We need a rail across the open front of a welded sheet-steel switchgear frame, under the front edge of its roof. It fits between the two side plates, whose inner faces are 572 mm apart, and locates four upright partitions before welding. The side plates are fitted after it, against its ends.

Take the frame's middle plane and the roof's underside as datum. The partitions are 6 mm thick, centred at -125, -75, +50 and +150 mm. Each has a tenon 12 mm high, centred 11 mm below the roof, that reaches 3.5 mm into the rail. Two M4 screws hold the top of the 1.5 mm front cover, at ±230 mm and also 11 mm below the roof.

A gear motor is later pushed in through the front. Its top passes 23 mm below the roof's underside, and nothing may hang lower than that. The frame is for indoor use and is powder coated. We build 2,000 a year.

The rail is a flat strip, 572 x 22 x 4 mm, laser-cut from S235, which welds readily to roof and partitions. The 22 mm height leaves 1 mm over the motor as it goes in.

Four slots of 6.2 x 12.2 mm take the tenons with 0.1 mm of play on each side, so the rail itself spaces the partitions and no separate gauge is needed along it. Above and below each slot 4.9 mm of steel remains. The tenons end 0.5 mm short of the front face, so they don't hold the cover off.

The two cover holes are tapped M4 straight into the sheet. Four millimetres give nearly six threads, enough for a light cover, and save weld nuts. Slots and screw holes are cut from one outline, so the cover lines up with the partitions behind it. The program draws the screw holes at the thread's full 4 mm; the laser must cut them at 3.3 mm, or the M4 tap finds no steel.

CAD program (build123d, mm):

```python
"""Front rail. x runs along it from the frame's middle plane, and is the frame's y; y = 0 lies 11 mm below the roof's underside, and z = 0 is the rear face."""

from functools import cache
from build123d import *

SIDES = (-1, 1)
SHEET = 4
SIDE_Y = 290
INNER_Y = SIDE_Y - SHEET
WALL = 6
SWITCH_WALL_Y, LATCH_WALL_Y, CAM_WALL_Y, MOTOR_WALL_Y = -128, -78, 47, 147  # their -y faces
RAIL_H = 22
PARTITION_Y = (SWITCH_WALL_Y, LATCH_WALL_Y, CAM_WALL_Y, MOTOR_WALL_Y)
TENON_W = 12
TENON_PLAY = 0.2
COVER_SCREWS = [(s * y, z) for y, z in ((277, 20), (230, 423)) for s in SIDES]


@cache
def make_front_rail():
    with BuildPart() as rail:
        with BuildSketch():
            Rectangle(2 * INNER_Y, RAIL_H)
            with Locations(*[(y, 0) for y, _ in COVER_SCREWS[2:]]):
                Circle(2, mode=Mode.SUBTRACT)
            with Locations(*[(y + WALL / 2, 0) for y in PARTITION_Y]):
                Rectangle(WALL + TENON_PLAY, TENON_W + TENON_PLAY, mode=Mode.SUBTRACT)
        extrude(amount=SHEET)
    return rail.part


result = make_front_rail()
```
